On the outside of a vacuum slit unit, this base holds the micrometer's nut and carries the fixed scale that the thimble passes, one line for each 0.5 mm turn. Heights count from the housing's flat, which is 32 mm wide, reaches 24.5 and 21.5 mm either way along the housing from the nut's axis, and has M3 threads at ±15 mm along and ±10 mm across. The bronze nut has a 14 mm shoulder below the flat and an 11.04 mm stem up to 19.5 mm, whose lower 10 mm guides a plunger and must not be squeezed; the thimble, bored 17.4 mm, moves its edge from 3.3 to 10.8 mm and must stop on the nut, the screw thrusts outward with 80 N, and 60 bases are needed a year.

One piece joins the nut to the housing and carries the scale, so nothing between them can shift. It is milled from 6061-T6 and anodised black, against which engraved lines show well.

The bore grips the stem at 11.00 mm, a press of 0.04 mm, but only from 10 mm up. Below that it opens to 11.2 mm, so pressing leaves the plunger's guide at its size. The nut's shoulder bears on the underside and takes the 80 N, about 20 N for each of four countersunk M3 screws.

The foot is 40 × 30 × 3 mm. It fits the flat and ends 0.3 mm below the thimble at zero.

The barrel is 17 mm across, which leaves 0.2 mm all round inside the thimble. It ends at 19 mm, half a millimetre below the nut's top, so the thimble lands on bronze. Scale lines start at 3.3 mm and follow every 0.5 mm.

CAD program (FreeCAD, mm):

```python
"""Micrometer base. Grips the nut only above the plunger's guide, which so keeps its size."""

import FreeCAD as App
import Part
from FreeCAD import Vector

PILOT_OVER = 1
CLEAR = {1.6: 2.1, 3: 3.4, 4: 4.5, 6: 7}  # clearance holes by thread size
SCORE_DEPTH = 0.15
SLIT_MAX = 3
SLOPE = 0.2
STROKE = SLIT_MAX / (2 * SLOPE)
BUSH_D = 11
BASE_L, BASE_W, BASE_T, BARREL_D, BARREL_H = 40, 30, 3, 17, 19
BASE_SCREWS, SINK_D = [(x, y) for x in (15, -15) for y in (10, -10)], 6.8
SCALE_ZERO, SCALE_W = 3.3, 2
SCREW_PITCH = 0.5
NUT_FLOOR = 11
NUT_RELIEF_D = 11.2


def score(shape, x, lines):
    """Engraves fine vee lines in a face."""
    top = 2.1 * SCORE_DEPTH / 2
    bottom = top - SCORE_DEPTH
    axis = Vector(1, 0, 0)
    cutters = []
    for start, end in lines:
        # each line starts square, within another line or off the barrel, and ends round
        a, b = Vector(x, *start), Vector(x, *end)
        across = (b - a).cross(axis).normalize()
        deep = Vector(-SCORE_DEPTH, 0, 0)
        vee = Part.makePolygon([a - across * top, a + across * top,
                                a + deep + across * bottom, a + deep - across * bottom,
                                a - across * top])
        cutters.append(Part.Face(vee).extrude(b - a))
        half = Part.makePolygon([b, b + across * top, b + deep + across * bottom, b + deep, b])
        cutters.append(Part.Face(half).revolve(b, axis, 180))
    return shape.cut(cutters).removeSplitter()


BARREL_SCALE = [[(0, SCALE_ZERO), (0, SCALE_ZERO + STROKE + 1)]]  # a tick a turn, left and right by turns; right across at every fifth, a millimetre of slit width
BARREL_SCALE += [[(-side * (n % 5 == 0), SCALE_ZERO + n * SCREW_PITCH), (side, SCALE_ZERO + n * SCREW_PITCH)]
                 for n in range(round(STROKE / SCREW_PITCH) + 1) for side in [SCALE_W * (-1) ** n]]

base = Part.makeBox(BASE_L, BASE_W, BASE_T, Vector(-BASE_L / 2, -BASE_W / 2, 0))
barrel = Part.makeCylinder(BARREL_D / 2, BARREL_H).rotated(Vector(0, 0, 0), Vector(0, 0, 1), 180)
base = base.fuse(barrel).removeSplitter()

base = base.cut(Part.makeCylinder(BUSH_D / 2, BARREL_H + 2, Vector(0, 0, -1)))
base = base.cut(Part.makeCylinder(NUT_RELIEF_D / 2, NUT_FLOOR - PILOT_OVER))

for x, y in BASE_SCREWS:
    base = base.cut(Part.makeCylinder(CLEAR[3] / 2, BASE_T + 2, Vector(x, y, -1)))
    base = base.cut(Part.makeCone(0, SINK_D / 2, SINK_D / 2, Vector(x, y, BASE_T - SINK_D / 2)))

base = score(base, BARREL_D / 2 + 0.01, BARREL_SCALE)

result = base
Part.show(result)
```
